A hollow-shaft encoder rides on a motor's shaft, and its body must not turn, yet must follow the shaft's run-out and about 0.3 mm of movement along it. The motor's end face, which is the datum, has two M3 threads, 28 mm above and below the axis. The encoder, 48 mm across, has two M3 threads, 20 mm to the left and right, in bosses 7 mm wide that end 4 mm from the datum; their screws go in from below, with heads 1.65 mm high. Its hub, 15 mm across, turns in the middle. The body must be adjustable by 6 degrees each way after fitting, and a round cover leaves 67 mm.

I want a part that is stiff about the axis and soft in every other direction. Hard 301 strip, 0.3 mm thick, gives that as a single stamping with bent feet.

A ring with a 17 mm hole goes round the hub. Two feet step down 3.7 mm to the motor's face, which leaves 2 mm under the encoder's screw heads, so they stay clear when the plate flexes. The feet's screws lie outside the encoder's 48 mm body and can be reached with it in place. Their slots, 9 mm long, let a 3 mm screw move 3 mm each way at 28 mm radius, which is 6 degrees.

From a horn beside each foot, an arm 1.6 mm wide runs along the tangent to an eye under the encoder. Turning loads the arms lengthwise, where they are stiff. They bend for movement across the feet and along the shaft, and the cranked feet give in the remaining direction.

The part in OpenSCAD (millimetres):

```openscad
// Encoder spring plate. Stiff about the axis only: the arms give across the feet, the cranks along them, and both along the shaft. z = 0 is under the feet.

$fn = 96;
eps = 0.01;

CLEARANCE_3 = 3.4;
TETHER_PCD = 56;
TETHER_T = 0.3;
TETHER_STEP = 3.7;
TETHER_BEND_R = 1.2;
TETHER_OD = 30;
TETHER_ID = 17;
TETHER_RISER = 22.5;
TETHER_W = 14;
TETHER_REACH = 32.5;
TETHER_CORNER = 3;
TETHER_SLOT = 9;  // the slots trim the commutation by 6 degrees each way
TETHER_ARM_W = 1.6;
TETHER_ARM_L = 15;
TETHER_HORN = 20;
TETHER_ROUND = 0.8;
ENCODER_BOSS_D = 7;
ENCODER_PCD = 40;

// Points along a quarter bend, from angle a to angle b.
function arc(centre, r, a, b, steps = $fn / 4) =
    [for (i = [0:steps]) let (t = a + (b - a) * i / steps) centre + r * [cos(t), sin(t)]];

module at_eyes() {
    for (a = [0, 180]) rotate(a) translate([ENCODER_PCD / 2, 0]) children();
}

// Rounds the inner corners only.
module round_inner(r) {
    offset(r = -r) offset(delta = r) children();
}

module arm(length) {
    translate([-TETHER_ARM_W / 2, 0]) square([TETHER_ARM_W, length]);
}

module horn() {
    hull() {
        polygon([
            [-TETHER_ARM_W / 2, TETHER_ARM_L],
            [-ENCODER_PCD / 2, TETHER_HORN],
            [-ENCODER_PCD / 2, 0]
        ]);
        translate([TETHER_ARM_W / 2 - TETHER_ROUND, TETHER_HORN - TETHER_ROUND])
            circle(TETHER_ROUND);
    }
}

// A ring with two feet. From a horn beside each foot, a thin arm runs along the tangent to an eye under the encoder.
module spring_plate_plan() {
    difference() {
        union() {
            round_inner(TETHER_ROUND) {
                circle(d = TETHER_OD);
                offset(r = TETHER_CORNER)
                    square([TETHER_W - 2 * TETHER_CORNER, 2 * (TETHER_REACH - TETHER_CORNER)], center = true);
                at_eyes() {
                    arm(TETHER_HORN - TETHER_ROUND);
                    horn();
                }
            }
            // The eyes are rounded on their own: the gap to the ring is narrower than the rounding and must stay open.
            at_eyes() round_inner(TETHER_ROUND) {
                circle(d = ENCODER_BOSS_D);
                arm(TETHER_ARM_L);
            }
        }
        circle(d = TETHER_ID);
        at_eyes() circle(d = CLEARANCE_3);
        for (y = [-1, 1] * TETHER_PCD / 2)
            hull()
                for (x = [-1, 1] * (TETHER_SLOT - CLEARANCE_3) / 2)
                    translate([x, y]) circle(d = CLEARANCE_3);
    }
}

top = TETHER_STEP + TETHER_T;
inner = TETHER_RISER - TETHER_T / 2;
outer = TETHER_RISER + TETHER_T / 2;
tight = TETHER_BEND_R;
wide = TETHER_BEND_R + TETHER_T;

side = concat(
    arc([outer - wide, top - wide], wide, 90, 0),
    arc([outer + tight, TETHER_T + tight], tight, 180, 270),
    [[TETHER_REACH + eps, TETHER_T], [TETHER_REACH + eps, 0]],
    arc([inner + wide, wide], wide, 270, 180),
    arc([inner - tight, TETHER_STEP - tight], tight, 0, 90)
);

// The bent strip, trimmed to the plan.
intersection() {
    rotate([90, 0, 90])
        linear_extrude(2 * TETHER_REACH, center = true)
            polygon(concat(side, [for (i = [len(side) - 1:-1:0]) [-side[i][0], side[i][1]]]));
    translate([0, 0, -eps])
        linear_extrude(top + 2 * eps)
            spring_plate_plan();
}
```
